- Skeleton of a 56 g toy quadcopter, used dry; 100,000 a year.
- Datum: floor under the rotors' middle; y aft, z up, mm.
- Motors: 7 x 18 cans, shafts up, at (±61, ±33), bottoms z 5.5. Two 0.7 leads from each bottom run to the board. Propeller hubs start at z 25.
- Circuit board: 40.6 x 23.6 x 0.8, underside z 17.4, fitted from below. Grommets, bore 2.8, squeezed height 1.8, at (±9, 8.8), (0, -8.8).
- A sensor pad's 3.4 hole needs a roof at (0, 7.8, 21).
- Belly cover meets z 15: 1.4 x 5 screws at (±24.2, -3.6), (±24.2, 18.6); pins 1.3 x 1.6 at (±22.8, 0.6).
- Battery, top z 14.8, slides in from behind.
- Soft feet plug in at z 1.5; guards drop over the rear motors; foam body rests at z 21.
- Loads: 1 N up per foot, 0.21 N lift per motor.

One part has to keep four shafts parallel and take landings, so I mould it in PA6, which is stiff and tough. Every hollow opens downward, so the mould needs no slides.

Each motor is pushed up into a straight seat of 6.88 mm, which grips the 7 mm can, and stops at a lip of 4.6 mm bore. Lift presses it there. Below the seat the bore widens by 0.6° a side, for release and an easy start.

The arms are inverted channels, 5.4 mm wide, 6 mm deep, with 0.75 mm walls. Ribs 1.3 mm apart pinch the two 0.7 mm leads. The arms widen into the corners of a 44 x 27 mm tray, whose 1.1 mm wall rings the board.

Spigots pass through the grommets, so the screws seat on solid plastic and can't crush them. A bridge over the tray roofs the sensor pad's hole, and two ramped rails lead the battery in.

The part in build123d (millimetres):

```python
"""Frame."""

import functools
import math
from build123d import *

ROTOR_X, ROTOR_Y = 61, 33
ARM_LENGTH = math.hypot(ROTOR_X, ROTOR_Y)
CORNERS = [(1, -1), (-1, -1), (-1, 1), (1, 1)]  # front left, front right, rear right, rear left
MOTOR_L = 18
MOTOR_Z = 5.5
MOTOR_TOP = MOTOR_Z + MOTOR_L
WALL, DRAFT, SEAT_DRAFT, SHUT_DRAFT, LEAD_IN = 0.75, 1, 0.6, 3, 0.3
FRAME_Z, FRAME_TOP = 15, 21
ROOF = FRAME_TOP - WALL
ARM_W, ARM_DRAFT = 5.4, 2
POD_D, POD_Z, POD_TOP = 8.8, 1.5, 24.3
POD_RIB_D, POD_RIB_W, POD_RIB_ANGLES = 10.4, 0.8, range(60, 360, 60)
SEAT_D, SEAT_Z, LIP_D = 6.88, 20.6, 4.6  # a straight seat that grips the can, over a drafted bore, and the lip that stops it
DUCT_W, DUCT_REACH = 2.4, 5.6  # way for the motor's leads
PINCH_AT, PINCH_GAP, PINCH_H = (12, 23, 34), 1.3, 3.2  # ribs that pinch the leads, from the pod
TRAY_W, TRAY_L, TRAY_R, TRAY_WALL, TRAY_FLANGE = 44, 27, 3, 1.1, 2.3  # an unbroken ring round the board; the arms meet its corners
ARM_REACH = ARM_LENGTH - TRAY_W / 2
NOTCH_W, NOTCH_H, HAUNCH, HAUNCH_W = 1.6, 1, 8, 0.6  # where the leads enter the tray, and the webs that spread an arm's root
RAIL_X, RAIL_L, RAIL_H, RAMP_L, RAMP_H = 10, 8.5, 2.8, 3.5, 2  # they lead the battery in under the tray
BRIDGE_W, SPRUE_D, LUG_W, LUG_T = 4.4, 2.8, 5, 1.1
SCREW_L = 5
WASHER_D = 4
PILOT_D = 1.1
BOSS_D = 3
BOSS_H = 4.6
EAR_X = TRAY_W / 2 + 2.2
COVER_SCREWS = [(side * EAR_X, y) for y in (-3.6, 18.6) for side in (1, -1)]
COVER_PINS, PIN_D, PIN_H = [(side * (TRAY_W / 2 + 0.8), 0.6) for side in (1, -1)], 1.3, 1.8
BOARD_T = 0.8
BOARD_Z = 17.4
BOARD_TOP = BOARD_Z + BOARD_T
BOARD_SCREWS = [(9, 8.8), (-9, 8.8), (0, -8.8)]
GROMMET_BORE = 2.8
GROMMET_SET = 0.5
SPIGOT_Z = BOARD_Z - GROMMET_SET  # the screws seat here, on solid plastic
BOSS_TOP = SPIGOT_Z + SCREW_L + 0.5
ON_FLOOR = (Align.CENTER, Align.CENTER, Align.MIN)


def lean(height, angle=DRAFT):
    return height * math.tan(math.radians(angle))


def two(at, pitch, along_x=True):
    """Two places a pitch apart about a point."""
    return [(at[0] + k * pitch / 2, at[1]) if along_x else (at[0], at[1] + k * pitch / 2) for k in (-1, 1)]


def pod_place(side, end):
    """A rotor's axis on the floor, with x pointing along its arm to the middle of the frame."""
    return Location((side * ROTOR_X, end * ROTOR_Y, 0), (0, 0, math.degrees(math.atan2(-end * ROTOR_Y, -side * ROTOR_X))))


def tray_outline(inset=0):
    with BuildSketch() as sketch:
        RectangleRounded(TRAY_W - 2 * inset, TRAY_L - 2 * inset, TRAY_R - inset)
    return sketch.sketch


def pod_radius(z):
    """A pod narrows both ways from the underside of its arm."""
    return POD_D / 2 - lean(abs(z - FRAME_Z), SEAT_DRAFT)


def bore_radius(z):
    """Under its seat, a pod's bore widens toward the foot."""
    return SEAT_D / 2 + lean(SEAT_Z - z, SEAT_DRAFT)


def haunch_outline():
    """An arm's root from above, about the rotor's axis: it widens toward the tray."""
    half = [(ARM_REACH - HAUNCH, ARM_W / 2 - LEAD_IN), (ARM_REACH, ARM_W / 2 + HAUNCH_W)]
    with BuildSketch() as sketch:
        Polygon(*[(x, -y) for x, y in half], *half[::-1], align=None)
    return sketch.sketch


def arm(guarded):
    """An arm with its ribbed motor pod, solid, about the rotor's axis. A guard's collar stands on the ribs of a rear pod."""
    with BuildPart() as rib:
        for end in (POD_Z,) if guarded else (POD_Z, POD_TOP - LEAD_IN):
            with BuildSketch(Plane.XY.offset(FRAME_Z)):
                Rectangle(POD_RIB_D / 2, POD_RIB_W, align=(Align.MIN, Align.CENTER))
            extrude(amount=end - FRAME_Z, taper=SEAT_DRAFT)
    with BuildPart() as piece:
        with BuildSketch(Plane.XZ):
            Polygon((0, POD_Z), (pod_radius(POD_Z), POD_Z), (POD_D / 2, FRAME_Z), (pod_radius(POD_TOP - LEAD_IN), POD_TOP - LEAD_IN),
                    (pod_radius(POD_TOP) - LEAD_IN, POD_TOP), (0, POD_TOP), align=None)
        revolve(axis=Axis.Z)
        with Locations(*(Rot(0, 0, angle) for angle in POD_RIB_ANGLES)):
            add(rib.part)
        with BuildSketch(Plane.XY.offset(FRAME_Z)):
            Rectangle(ARM_REACH, ARM_W, align=(Align.MIN, Align.CENTER))
        extrude(amount=FRAME_TOP - FRAME_Z, taper=ARM_DRAFT)
        add(drafted(haunch_outline(), FRAME_Z, FRAME_TOP, ARM_DRAFT))
        with BuildSketch(Plane.XY.offset(FRAME_Z)):  # cheeks beside the leads
            Rectangle(DUCT_REACH, DUCT_W + 2 * WALL + 0.3, align=(Align.MIN, Align.CENTER))
        extrude(amount=POD_Z - FRAME_Z, taper=SEAT_DRAFT)
    return piece.part


def drafted(sketch, bottom, top, taper=DRAFT):
    """A sketch drawn up between two heights."""
    with BuildPart() as solid:
        with BuildSketch(Plane.XY.offset(bottom)):
            add(sketch)
        extrude(amount=top - bottom, taper=taper)
    return solid.part


def ramp_room():
    """What lies under the ramps of the two rails."""
    end = TRAY_L / 2 + RAIL_L
    with BuildPart() as room:
        with BuildSketch(Plane.YZ):
            Polygon((end - RAMP_L, FRAME_Z), (end + 1, FRAME_Z), (end, FRAME_Z + RAMP_H), align=None)
        extrude(amount=RAIL_X + 2, both=True)
    return room.part


@functools.cache
def frame_rooms():
    """The frame's hollows, which all open downward: motor seats, ducts, the channels of the arms and the tray."""
    with BuildPart() as room:
        with BuildSketch(Plane.XZ):
            Polygon((0, POD_Z), (bore_radius(POD_Z), POD_Z), (SEAT_D / 2, SEAT_Z), (SEAT_D / 2, MOTOR_TOP), (0, MOTOR_TOP), align=None)
        revolve(axis=Axis.Z)
        with BuildSketch(Plane.XY.offset(POD_Z)):
            Rectangle(DUCT_REACH + 2, DUCT_W, align=(Align.MIN, Align.CENTER))
        extrude(amount=ROOF - POD_Z, taper=SEAT_DRAFT)
        with BuildSketch(Plane.XY.offset(FRAME_Z)):
            with Locations((DUCT_REACH, 0)):
                Rectangle(ARM_REACH - DUCT_REACH, ARM_W - 2 * WALL, align=(Align.MIN, Align.CENTER))
        extrude(amount=ROOF - FRAME_Z, taper=ARM_DRAFT)
    with BuildPart() as rooms:
        with Locations(*(pod_place(*corner) for corner in CORNERS)):
            add(room.part)
        add(drafted(tray_outline(), FRAME_Z, ROOF, -DRAFT), mode=Mode.SUBTRACT)  # the tray's wall runs on across each channel
        add(drafted(tray_outline(TRAY_WALL), FRAME_Z, ROOF))
        for corner in CORNERS:
            with BuildSketch(Plane(pod_place(*corner)).offset(FRAME_Z)):
                with Locations((ARM_REACH - 2, 0)):
                    Rectangle(HAUNCH, NOTCH_W)
            extrude(amount=NOTCH_H, taper=SHUT_DRAFT)
        with BuildSketch(Plane.XY.offset(ROOF)):  # the span under the bridge
            Rectangle(BRIDGE_W + 1, TRAY_L - 2 * TRAY_FLANGE)
        extrude(amount=WALL)
        add(ramp_room())
    return rooms.part


with BuildSketch() as lugs:  # they carry the board's bosses
    for x, y in BOARD_SCREWS:
        with Locations((x, y + math.copysign(LUG_W / 2, y))):
            RectangleRounded(LUG_W, 2 * LUG_W, LUG_W / 2 - 0.3)
    add(tray_outline(TRAY_FLANGE - 0.1), mode=Mode.INTERSECT)
with BuildSketch() as bosses:  # for the cover's screws, tied to a wall
    for x, y in COVER_SCREWS:
        with Locations((x, y)):
            Circle(BOSS_D / 2 + lean(BOSS_H))
        with Locations((x - math.copysign(1.5, x), y) if y < 0 else (x, y - 2)):
            Rectangle(*((3, BOSS_D) if y < 0 else (BOSS_D, 4)))
with BuildPart() as frame:
    add(drafted(tray_outline(), FRAME_Z, FRAME_TOP))
    for side, end in CORNERS:
        with Locations(pod_place(side, end)):
            add(arm(guarded=end > 0))
    add(drafted(tray_outline(TRAY_FLANGE), ROOF, FRAME_TOP, 0), mode=Mode.SUBTRACT)  # window over the board
    add(drafted(bosses.sketch, FRAME_Z, FRAME_Z + BOSS_H))
    with Locations(*((x, y, FRAME_Z) for x, y in COVER_PINS)):
        Cylinder(BOSS_D / 2, PIN_H + 1, align=ON_FLOOR)
    with BuildSketch(Plane.XY.offset(FRAME_Z)):  # rails over the battery
        with Locations(*two((0, TRAY_L / 2 - WALL), 2 * RAIL_X)):
            Rectangle(TRAY_WALL, RAIL_L + WALL, align=(Align.CENTER, Align.MIN))
    extrude(amount=RAIL_H, taper=DRAFT)
    add(frame_rooms(), mode=Mode.SUBTRACT)
    add(drafted(lugs.sketch, ROOF, FRAME_TOP, 0))
    with BuildSketch(Plane.XY.offset(FRAME_TOP)):  # bridge from the front boss to the rear wall
        with Locations((0, TRAY_L / 2 - LEAD_IN)):
            RectangleRounded(BRIDGE_W, TRAY_L - TRAY_FLANGE - LEAD_IN, 1, align=(Align.CENTER, Align.MAX))
    extrude(amount=LUG_T)
    with Locations((0, 0, FRAME_TOP)):  # foot of the sprue
        Cone(SPRUE_D / 2 + lean(POD_TOP - FRAME_TOP), SPRUE_D / 2, POD_TOP - FRAME_TOP, align=ON_FLOOR)
    with Locations(*((x, y, 0) for x, y in BOARD_SCREWS)):  # bosses for the board, with spigots through its grommets
        with BuildPart(mode=Mode.PRIVATE) as boss:
            with BuildSketch(Plane.XZ):
                seat = BOARD_TOP + GROMMET_SET
                Polygon((0, SPIGOT_Z), (GROMMET_BORE / 2, SPIGOT_Z), (GROMMET_BORE / 2, seat), (WASHER_D / 2, seat), (WASHER_D / 2 + 0.05, ROOF + LEAD_IN),
                        (BOSS_D / 2 + 0.05, ROOF + LEAD_IN), (BOSS_D / 2, BOSS_TOP), (0, BOSS_TOP), align=None)
            revolve(axis=Axis.Z)
        add(boss.part)
    for corner in CORNERS:
        with BuildSketch(Plane(pod_place(*corner)).offset(ROOF)):  # ribs that pinch the leads
            with Locations(*(p for x in PINCH_AT for p in two((x, 0), PINCH_GAP + 2 * WALL, False))):
                Rectangle(WALL, 2 * WALL)
        extrude(amount=-PINCH_H)
    with Locations(*(pod_place(*corner) * Pos(0, 0, MOTOR_TOP) for corner in CORNERS)):
        Cylinder(LIP_D / 2, POD_TOP - MOTOR_TOP, align=ON_FLOOR, mode=Mode.SUBTRACT)
    with Locations(*((x, y, FRAME_Z) for x, y in COVER_PINS)):
        Cylinder(PIN_D / 2 + 0.1, PIN_H + 0.1, align=ON_FLOOR, mode=Mode.SUBTRACT)
    with Locations(*((x, y, FRAME_Z) for x, y in COVER_SCREWS + BOARD_SCREWS)):
        Cylinder(PILOT_D / 2, BOSS_TOP - FRAME_Z, align=ON_FLOOR, mode=Mode.SUBTRACT)

result = frame.part
```
